- Draws the liquid from the bottom of a sprayer tank to an outlet port near its top, at up to 1 L/min.
- Datum: the tank's axis at ground level, z upward, in mm.
- Upper end: (78.9, 0, 311.4). The port's axis there leans 45° outward from the vertical, in the x–z plane.
- Connector: spigot of 5.5 mm with two 6.1 mm barbs, 14 mm long, which enters the tube.
- Lower end: a strainer, made for a 7.3 mm tube, pushes over the last 6 mm and reaches 12 mm beyond. It must stand in a well centred on (66.7, −38.5), with its floor at z = 4.5.
- A pump, 50 mm across, hangs on the tank's axis down to z = 111.
- It is fitted from outside, through the port's 10 mm bore.
- Garden chemicals.
- One for each of 100,000 sprayers a year.

A straight tube would follow the port's axis into the pump, so this one bends away from it. It runs 26 mm straight, turns 49 degrees on a 40 mm radius and drops another 245 mm. The long leg leans about 9 degrees and ends at z = 20, over the well. The strainer's tip then stands some 3 mm off the floor. On its way the tube stays about 20 mm clear of the pump.

The material is LDPE, extruded at 7.3 × 5.3 mm. It is soft enough to straighten while it is fed through the 10 mm port, and its bore stretches by 15% over the barbs without a clamp. The bend is set warm, so that the tube finds its place again inside, where no hand can guide it.

At 1 L/min the liquid moves at 0.8 m/s in the bore, so the tube costs hardly any pressure.

CAD program (CadQuery, mm):

```python
"""Dip tube. The origin is its upper end, with z outward along the port's axis.

In the tank it is turned 11 degrees about that axis, which swings its lower end toward -y, over the well.
"""

import math

import cadquery as cq

DIP_D = 7.3
DIP_BORE = 5.3
DIP_LEAD = 26
DIP_R = 40
DIP_BEND = 49
DIP_DROP = 245

# Its bend is heat-set, so that it hangs clear of the pump and ends over the tank's well
bend = math.radians(DIP_BEND)
path = (
    cq.Workplane("XZ")
    .lineTo(0, -DIP_LEAD)
    .tangentArcPoint((DIP_R * (1 - math.cos(bend)), -DIP_R * math.sin(bend)))
    .polarLine(DIP_DROP, DIP_BEND - 90)
)
tube = (
    cq.Workplane("XY")
    .circle(DIP_D / 2)
    .circle(DIP_BORE / 2)
    .sweep(path)
)

result = tube
```
